Where a welding robot's 22 mm torch cable enters the hollow last joint, something has to hold it on the joint's axis while it slides a little lengthwise and turns up to 205° each way. The flat lid there is 5 mm thick and has three M3 threads right through it on a 58 mm circle; just below its top face a steel spindle with a 31.5 mm bore turns, whose rim the cable must not touch. A neighbouring cover passes 32.4 mm from the axis, spatter and dust reach the place, and 500 are needed a year.

The cable's rubber jacket rubs here on every move, so the bush is acetal: slippery, quiet and kind to the jacket. It is a simple round piece, turned, with its holes drilled in a jig.

The bore is 26, which gives the 22 mm cable 2 mm all round to turn and slide. It is smaller than the spindle's 31.5, so it holds the cable off the steel rim by 2.75 mm. Both mouths are chamfered by 1 mm so that no sharp edge meets the jacket.

The guide is 22 mm tall, so the cable enters nearly straight. Above the flange the outside tapers from 46 to 32, with 2 mm of wall left at the chamfered mouth.

The flange is 64 across, just inside the neighbouring cover, and 9 thick. M3 × 14 screws pass it and use the lid's full 5 mm of thread.

CAD program (CadQuery, mm):

```python
"""Cable bush. The z axis is the joint's axis; the flange's underside lies on the lid's top face at z = -151, and the guide stands up from it toward +z."""

import cadquery as cq

CLEAR = {3: 3.4}
HEAD_TOP = -151
BUSH_D, BUSH_FLANGE, BUSH_HEIGHT, BUSH_PCD = 64, 9, 22, 58
TORCH_CABLE_D = 22

bore = TORCH_CABLE_D + 4
lead = 1
flange_top = HEAD_TOP + BUSH_FLANGE
top = HEAD_TOP + BUSH_HEIGHT

# outside and bore as (radius, z)
outer = [
    (BUSH_D / 2, HEAD_TOP),
    (BUSH_D / 2, flange_top),
    ((BUSH_D - 18) / 2, flange_top),
    ((TORCH_CABLE_D + 10) / 2, top),
]
inner = [
    (bore / 2 + lead, HEAD_TOP),
    (bore / 2, HEAD_TOP + lead),
    (bore / 2, top - lead),
    (bore / 2 + lead, top),
]

piece = (
    cq.Workplane("XZ")
    .polyline(outer + inner[::-1])
    .close()
    .revolve(360, (0, 0), (0, 1))
)

# screws
screws = (
    cq.Workplane("XY", origin=(0, 0, HEAD_TOP))
    .polarArray(BUSH_PCD / 2, 60, 360, 3)
    .circle(CLEAR[3] / 2)
    .extrude(BUSH_FLANGE)
)

result = piece.cut(screws)
```
